This is the fixed half of a small positioning stage, 600 a year, bolted to a plate that is flat within 0.005 mm by four M4 screws on a 50 mm square; X counts from the square's middle, away from the motor, and heights from the plate. Two 4 mm dowels in the plate, at X 0 and 25 to each side, locate it. A table 70 mm long, its underside 24.5 high and its skirts beyond 21.5 from the centre line, carries 98 N on two rows of 3 mm balls, 21 to each side and 19.5 high, and moves 16.5 each way; a sensor case takes two M2.5 screws in the left side, seen from the motor, at X -9 and 31, 3 high. Between the rows a bearing bracket 29.97 wide sits 5 high from X -40 to -26, held by four M3 screws from below at X -36.5 and -29.5, 23 apart; a nut block passes 8.5 high, and its buffer, 6 to 8.5 high, must be stopped at X 21.5 against about 400 N.

Both ball tracks must stay parallel under load, so plate and rails are one piece of 100Cr6, milled soft, hardened at the raceways, ground, and nickel plated with the raceways masked. A layer of 0.005 mm on rail and skirt would treble the balls' 0.005 mm of preload, and would flake under them.

The rails are 5.5 mm wide and 22.5 high, 2 mm below the table. Each track is a gothic arch of R1.56, which touches a ball at two points and holds it up, down and sideways. The mouths taper over 1 mm, so the balls roll into their preload. Tapped M2.5 holes in the rail ends take screws whose heads keep the balls in.

The channel is 30 mm wide, which guides the bracket with 0.03 mm of play. Its floor is 5 mm thick. A rib 3 mm long is left standing 8 high at X 21.5: it catches the buffer, and the nut block passes 0.5 mm above it.

The bolts' counterbores span 21 to 29 mm from the middle. With the table run away, its edge stands at 20 mm or less, so a key reaches them.

CAD program (CadQuery, mm):

```python
"""Base."""

import math
import cadquery as cq

STROKE = 30
OVERTRAVEL = 1.5  # from each end of the stroke until the buffer meets its stop
HALF_RUN = STROKE / 2 + OVERTRAVEL
WIDTH = 60
EDGE = 0.4  # chamfer on outer edges
CORNER = 0.6  # chamfer on upright corners
INSIDE_R = 1  # inside corners of the hardened pieces
PITCH = {2: 0.4, 2.5: 0.45, 3: 0.5, 4: 0.7, 5: 0.5, 8: 1}  # M5 and M8 are fine threads
CLEAR = {2: 2.4, 2.5: 2.9, 3: 3.4, 4: 4.5}
COUNTERBORE = {2.5: 5.4, 3: 6, 4: 8}
MOUTH = 0.3  # how far a tapped hole's chamfer stands outside its thread
LEAD_IN = 0.3
POINT_ANGLE = 140
BALL_D = 3
PRELOAD = 0.005  # each track is so much narrower than its balls
TRACK_W = BALL_D - PRELOAD
BALL_Y, BALL_Z = 21, 19.5
GUIDE_GAP = 1  # between rail and skirt
ARCH_R = 0.52 * BALL_D  # each raceway is a gothic arch: two arcs that touch the ball at 45 degrees
RACE_LEAD = 1  # length of the taper at each mouth, over which the balls roll into their preload
END_OFFSET = 3.8
END_THREAD = 4.8
BASE_X0, BASE_X1 = -40, 35
BASE_H, FLOOR_Z, RAIL_Z = 10, 5, 22.5
CHANNEL_W = 30
RAIL_Y = BALL_Y - GUIDE_GAP / 2
MOUNT_PITCH = 50  # four M4 bolts, the same square as the table's holes
MOUNT_SINK, MOUNT_SINK_R = 4.5, 0.5
LOCATOR_D = 4  # a dowel hole between the bolts on each side
RELIEF_R = 4.5  # corners of the pockets in base and table
NOSE_L = 14
FOOT_XS = (3.5, 10.5)
FOOT_PITCH = 23
FOOT_SINK = 3.4
BUFFER_PAD = 5.5
LUG_L = 3.5
BUFFER_L = LUG_L + 2 * BUFFER_PAD
LUG_X = BASE_X0 + NOSE_L + HALF_RUN + BUFFER_L / 2  # from the middle of the table
STOP_X, STOP_L, STOP_Z = LUG_X + BUFFER_L / 2 + HALF_RUN, 3, 8
SENSOR_X = 11
CASE_SCREW_PITCH, CASE_SCREW_Z, CASE_THREAD = 40, 3, 7
FORE = (1, 0, 0)
AFT = (-1, 0, 0)
FAR = (0, 1, 0)
SIDES = (-1, 1)


def pair(pitch):
    return [side * pitch / 2 for side in SIDES]


def grid(pitch_a, pitch_b):
    return [(a, b) for a in pair(pitch_a) for b in pair(pitch_b)]


def facing(way, points):
    """Places on a face that looks that way."""
    return [cq.Location(cq.Plane(origin=point, xDir=FAR if way[0] else FORE, normal=way)) for point in points]


BOLT_HOLES, LOCATOR_HOLES = grid(MOUNT_PITCH, MOUNT_PITCH), [(0, y) for y in pair(MOUNT_PITCH)]
FOOT_HOLES = [(x, y) for x in FOOT_XS for y in pair(FOOT_PITCH)]
RAIL_END_HOLES = {way: [(x, side * (BALL_Y - END_OFFSET), BALL_Z) for side in SIDES] for way, x in ((AFT, BASE_X0), (FORE, BASE_X1))}
CASE_HOLES = [(SENSOR_X + x, WIDTH / 2, CASE_SCREW_Z) for x in pair(CASE_SCREW_PITCH)]


def tap_drill(size):
    return round(size - PITCH[size], 2)


def drill_depth(size, thread):
    """Full diameter of a blind tap hole: two pitches past its thread."""
    return thread + 2 * PITCH[size]


def point_length(d):
    return d / 2 / math.tan(math.radians(POINT_ANGLE / 2))


def turned(profile):
    """A solid of revolution about Z, from (radius, z) points."""
    return cq.Workplane("XZ").polyline(profile).close().revolve(360, (0, 0), (0, 1))


def tapped(size, thread):
    """The room of a chamfered tapped hole, from z = 0 down."""
    r, core, deep = size / 2, tap_drill(size), drill_depth(size, thread)
    end = [(core / 2, -thread), (core / 2, -deep), (0, -deep - point_length(core))]
    return turned([(0, 0), (r + MOUTH, 0), (r, -MOUTH), (r, -thread), *end])


def along_base():
    """The section plane at the aft end of the base."""
    return cq.Workplane("YZ", origin=(BASE_X0, 0, 0))


def raceways():
    """Both ball tracks: four arcs round each ball, each struck from a point beyond the ball's centre."""
    shift = (ARCH_R - TRACK_W / 2) * math.cos(math.radians(45))
    root = math.sqrt(ARCH_R ** 2 - shift ** 2) - shift
    touch = TRACK_W / 2 * math.cos(math.radians(45))
    tracks = along_base()
    for y in pair(2 * BALL_Y):
        tracks = (
            tracks.moveTo(y + root, BALL_Z)
            .threePointArc((y + touch, BALL_Z + touch), (y, BALL_Z + root))
            .threePointArc((y - touch, BALL_Z + touch), (y - root, BALL_Z))
            .threePointArc((y - touch, BALL_Z - touch), (y, BALL_Z - root))
            .threePointArc((y + touch, BALL_Z - touch), (y + root, BALL_Z))
            .close()
        )
    return tracks.extrude(BASE_X1 - BASE_X0)


def race_mouth():
    """The room of a raceway's lead-in, from z = 0 down."""
    return turned([(0, 0), (TRACK_W / 2 + LEAD_IN, 0), (TRACK_W / 2 - LEAD_IN, -2 * RACE_LEAD), (0, -2 * RACE_LEAD)])


def race_ends(x0, x1):
    return [place for way, x in ((AFT, x0), (FORE, x1)) for place in facing(way, [(x, y, BALL_Z) for y in pair(2 * BALL_Y)])]


def open_pocket(length, width, depth):
    """The room of a pocket with round corners and a filleted floor, which stands on z = 0 and ends at x = 0."""
    full = length + 2 * RELIEF_R
    return (
        cq.Workplane("XY")
        .center(-full / 2, 0)
        .rect(full, width)
        .extrude(depth + INSIDE_R)
        .edges("|Z")
        .fillet(RELIEF_R)
        .faces("<Z")
        .edges()
        .fillet(INSIDE_R)
    )


def cut_at(body, tool, places):
    for place in places:
        body = body.cut(tool.val().moved(place))
    return body


# Plate
base = (
    cq.Workplane("XY")
    .center((BASE_X0 + BASE_X1) / 2, 0)
    .rect(BASE_X1 - BASE_X0, WIDTH)
    .extrude(BASE_H)
    .edges("|Z")
    .chamfer(CORNER)
    .faces("<Z")
    .edges()
    .chamfer(EDGE)
)
base = base.cut(
    along_base()
    .pushPoints([(y, BASE_H) for y in pair(WIDTH)])
    .polygon(4, 2 * EDGE)
    .extrude(BASE_X1 - BASE_X0)
)

# Two rails with their raceways, and the channel between them
rails = (
    along_base()
    .center(0, (BASE_H + RAIL_Z) / 2)
    .rect(2 * RAIL_Y, RAIL_Z - BASE_H)
    .extrude(BASE_X1 - BASE_X0)
    .cut(raceways())
)
base = (
    base.union(rails)
    .edges("|X")
    .edges(cq.selectors.BoxSelector((BASE_X0, -BALL_Y, BASE_H - 0.1), (BASE_X1, BALL_Y, BASE_H + 0.1)))
    .fillet(INSIDE_R)
)
channel = (
    along_base()
    .center(0, STOP_Z + RAIL_Z / 2)
    .rect(CHANNEL_W, RAIL_Z)
    .extrude(BASE_X1 - BASE_X0)
)
base = base.cut(channel).faces(">Z").edges().chamfer(EDGE)
base = cut_at(base, race_mouth(), race_ends(BASE_X0, BASE_X1))

# The channel's floor, on each side of the stop rib
pocket = open_pocket(STOP_X - BASE_X0, CHANNEL_W, BASE_H - FLOOR_Z)
base = base.cut(pocket.translate((STOP_X, 0, FLOOR_Z)))
base = base.cut(pocket.rotate((0, 0, 0), (0, 0, 1), 180).translate((STOP_X + STOP_L, 0, FLOOR_Z)))

# Mounting bolts and locating dowels
sinks = (
    cq.Workplane("XY", origin=(0, 0, BASE_H - MOUNT_SINK))
    .pushPoints(BOLT_HOLES + LOCATOR_HOLES)
    .circle(COUNTERBORE[4] / 2)
    .extrude(MOUNT_SINK + INSIDE_R)
    .faces("<Z")
    .edges()
    .fillet(MOUNT_SINK_R)
)
base = (
    base.cut(sinks)
    .cut(cq.Workplane("XY").pushPoints(BOLT_HOLES).circle(CLEAR[4] / 2).extrude(BASE_H))
    .cut(cq.Workplane("XY").pushPoints(LOCATOR_HOLES).circle(LOCATOR_D / 2).extrude(BASE_H))
)

# Screws of the bracket, the rail ends and the sensor case
base = (
    base.faces("<Z")
    .workplane(origin=(0, 0, 0))
    .pushPoints([(BASE_X0 + x, y) for x, y in FOOT_HOLES])
    .cboreHole(CLEAR[3], COUNTERBORE[3], FOOT_SINK, FLOOR_Z)
)
for way, holes in RAIL_END_HOLES.items():
    base = cut_at(base, tapped(2.5, END_THREAD), facing(way, holes))
base = cut_at(base, tapped(2.5, CASE_THREAD), facing(FAR, CASE_HOLES))

result = base
```
